- Closes a servo motor's encoder bay and carries its two cable connectors.
- Datum: joint face and shaft axis, distances rearward.
- Joint outline, half, mirrored about X: (44.7, 18.5), (39, 18.5), (28, 30), (28, 44.7), (−15, 44.7), (−18.5, 37), (−44.7, 37).
- Shield: M4 threads at radius 35, at 45° to the axes; 3 mm dowels at (23.3, ±40), reaching to 3.2 mm. A gasket lies between, with a steel stop round each M4 screw, 6.4 mm across and 0.8 mm thick.
- Encoder: 50 mm across, reaching to 25.7 mm.
- Connectors: 28 mm square feet on a flat at X = −44.7, centred at Y = ±20, 15.2 mm from the joint. M3 screws on a 22.6 mm square; 18 mm lead holes.
- Connectors are swivelled by hand, about 2 N m.
- Depth available: 50 mm.
- Dry, dusty hall at 40 °C; opened for service.
- 5,000 a year.

A drafted box with pillars and one thick side is a natural die casting, and A380 takes threads directly. Only the joint face and connector seat are milled.

Walls are 2.6 mm at the joint. The connector side is 4.5 mm there and thickens with the core's 1.8° draft, so the M3 screws find 4.6 to 5.3 mm of thread. That side is cast 1 mm proud: the outer draft takes 0.5 mm over the depth, and milling still cleans the whole seat.

The cover is 31.7 mm deep, which leaves 3.4 mm behind the encoder. Four 8.5 mm pillars take the clamping force through the steel stops to the shield; those beside the connectors are tied to the wall. Their holes are cored from both ends and then drilled, and 4 mm counterbores sink the screw heads. Dowel holes of 3.1 mm, 6 mm deep, locate the cover without jamming when it is opened.

The model, in CadQuery:

```python
"""Rear cover."""

from math import atan2, copysign, cos, degrees, radians, sin, sqrt, tan
import cadquery as cq

SIDE, LENGTH = 89.4, 187.5
HALF = SIDE / 2
STOCK = 0.5  # left on die castings wherever they are machined
CLEARANCE = {3: 3.4, 4: 4.5}
REAR_DOWELS = ((23.3, 40), (23.3, -40))
DOWEL_FREE = 3.1
DOWEL_DEPTH = 6
HOUSING_END = 151
RELIEF = 28
REAR_T, SEAT_W = 4, 74
REAR_FACE = HOUSING_END + REAR_T
STOP_T = 0.8
COVER_Z = REAR_FACE + STOP_T
COVER_L = LENGTH - COVER_Z
COVER_WALL, SEAT_WALL, COVER_DRAFT, COVER_CORE_DRAFT, COVER_EDGE = 2.6, 4.5, 0.9, 1.8, 1.5
COVER_STEP, COVER_SLOPE = (-18.5, -15), ((RELIEF, 30), (39, 18.5))
COVER_R, COVER_SCREWS, COVER_BOSS_D, COVER_SINK = 35, (45, 135, 225, 315), 8.5, (7.5, 4)
PORT_Y, PORT_Z, PORT_D = 20, 171, 18
FOOT_HOLES = 22.6


def polar(r, angle):
    return r * cos(radians(angle)), r * sin(radians(angle))


def circle_of(r, angles, z=0):
    return [(*polar(r, a), z) for a in angles]


def slope(angle):
    return tan(radians(angle))


def mirrored(half):
    """Both halves of an outline of arcs, counterclockwise."""
    return half + [(x, -y, r, -a1, -a0) for x, y, r, a0, a1 in reversed(half)]


def rounded(half):
    """The corner arcs of half an outline: centre, radius (negative in a
    hollow corner) and the directions of the outward normal at both ends."""
    (xa, ya, _), (xb, yb, _) = half[0], half[-1]
    points = [(xa, -ya, 0), *half, (xb, -yb, 0)]
    arcs = []
    for (x0, y0, _), (x, y, r), (x1, y1, _) in zip(points, points[1:], points[2:]):
        heading = degrees(atan2(y - y0, x - x0))
        turn = (degrees(atan2(y1 - y, x1 - x)) - heading + 180) % 360 - 180
        r, start = copysign(r, turn), heading - 90
        dx, dy = polar(r / cos(radians(turn / 2)), start + turn / 2)
        arcs.append((x - dx, y - dy, r, start, start + turn))
    return arcs


def outline(arcs, z, inset=0):
    """A closed outline of arcs, joined by straight lines."""
    bends = []
    for x, y, r, a0, a1 in arcs:
        offsets = [polar(r - inset, a) for a in (a0, (a0 + a1) / 2, a1)]
        bends.append([cq.Vector(x + dx, y + dy, z) for dx, dy in offsets])
    edges = []
    for bend, following in zip(bends, bends[1:] + bends[:1]):
        edges.append(cq.Edge.makeThreePointArc(*bend))
        if (following[0] - bend[2]).Length > 1e-5:
            edges.append(cq.Edge.makeLine(bend[2], following[0]))
    return cq.Wire.assembleEdges(edges)


def drafted(arcs, z, height, angle):
    """A body that narrows upward from its outline at z."""
    wires = [outline(arcs, z), outline(arcs, z + height, height * slope(angle))]
    return cq.Workplane(obj=cq.Solid.makeLoft(wires, True))


def dowel_hole(d, deep):
    return (
        cq.Workplane("XZ")
        .polyline([(0, 0), (d / 2 + 0.3, 0), (d / 2, 0.3), (d / 2, deep), (0, deep + d / 2 / slope(59))])
        .close()
        .revolve(360, (0, 0), (0, 1))
    )


def cover_outline(seat_x):
    (x0, y0), (x1, y1) = COVER_SLOPE
    r = COVER_WALL + 1.8
    return mirrored(rounded([
        (HALF, y1, 2), (x1, y1, 2), (x0, y0, 2), (RELIEF, HALF, 2),
        (COVER_STEP[1], HALF, r), (COVER_STEP[0], SEAT_W / 2, 2), (-seat_x, SEAT_W / 2, 2),
    ]))


def cover_room(wall, pillar_d, tie):
    """The inside at the joint face. It passes round the dowels and the screw pillars; those beside the connector seat are tied to the wall."""
    x1, y1 = COVER_SLOPE[1]
    middle, r = polar(COVER_R, COVER_SCREWS[0])[0], 1.6
    near, far, step = middle - pillar_d / 2, middle + pillar_d / 2, wall * 0.65
    (dowel_x, dowel_y), bend_x = [v - pillar_d / 2 + 1 for v in REAR_DOWELS[0]], x1 - wall * slope(22.5)
    seat_y = SEAT_W / 2 - wall
    half = rounded([
        (HALF - wall, y1 - wall, r), (bend_x, y1 - wall, r), (bend_x - near + y1 - wall, near, r),
        (near, near, pillar_d / 2), (near, far, 3),
        (RELIEF - wall, far, r), (RELIEF - wall, dowel_y, r), (dowel_x, dowel_y, 3), (dowel_x, HALF - wall, r),
        (COVER_STEP[1] + step, HALF - wall, 2), (COVER_STEP[0] + step, seat_y, 2), (SEAT_WALL - HALF, seat_y, 2),
    ])
    # Down one side of the tie, round the pillar and back up the other side
    across = tie / 2 + r
    up = sqrt((pillar_d / 2 + r) ** 2 - across**2)
    lean = degrees(atan2(up, across))
    tied = [
        (across - middle, seat_y - r, r, 90, 180),
        (across - middle, middle + up, r, 180, 180 + lean),
        (-middle, middle, -pillar_d / 2, 180 + lean, -lean),
        (-across - middle, middle + up, r, -lean, 0),
        (-across - middle, seat_y - r, r, 0, 90),
    ]
    return mirrored(half[:-1] + tied + half[-1:])


def cover_casting():
    deep = COVER_L - COVER_WALL + STOCK
    casting = (
        drafted(cover_outline(HALF + 2 * STOCK), -STOCK, COVER_L + STOCK, COVER_DRAFT)
        .faces(">Z").edges().fillet(COVER_EDGE - 0.3)
    )
    room = (
        drafted(cover_room(COVER_WALL, COVER_BOSS_D, COVER_WALL - 0.6), -STOCK, deep, COVER_CORE_DRAFT)
        .faces(">Z").edges().fillet(0.5)
    )
    casting = casting.cut(room)
    for point in circle_of(COVER_R, COVER_SCREWS, COVER_L - COVER_SINK[1]):
        casting = casting.cut(
            cq.Workplane(obj=cq.Solid.makeCone(
                COVER_SINK[0] / 2, COVER_SINK[0] / 2 + 0.35, COVER_SINK[1], cq.Vector(*point)
            ))
        )
    return casting


def port_plane(side, z=PORT_Z):
    """Z points out of the connector seat, X toward the shaft end."""
    return cq.Plane(origin=(-HALF, side * PORT_Y, z), xDir=(0, 0, -1), normal=(-1, 0, 0))


cover = cover_casting()
cover = cover.cut(cq.Workplane().box(2 * SIDE, 2 * SIDE, 2 * STOCK).translate((0, 0, -STOCK)))
cover = cover.cut(cq.Workplane().box(SIDE, 2 * SIDE, 4 * COVER_L).translate((-HALF - SIDE / 2, 0, 0)))
cover = cover.cut(
    cq.Workplane()
    .pushPoints([p[:2] for p in circle_of(COVER_R, COVER_SCREWS)])
    .circle(CLEARANCE[4] / 2)
    .extrude(COVER_L, both=True)
)
for x, y in REAR_DOWELS:
    cover = cover.cut(dowel_hole(DOWEL_FREE, DOWEL_DEPTH).translate((x, y, 0)))
for side in (1, -1):
    cover = cover.cut(
        cq.Workplane(port_plane(side, PORT_Z - COVER_Z))
        .circle(PORT_D / 2)
        .rarray(FOOT_HOLES, FOOT_HOLES, 2, 2)
        .circle(1.5)
        .extrude(-SEAT_WALL - 3)
    )

result = cover
```
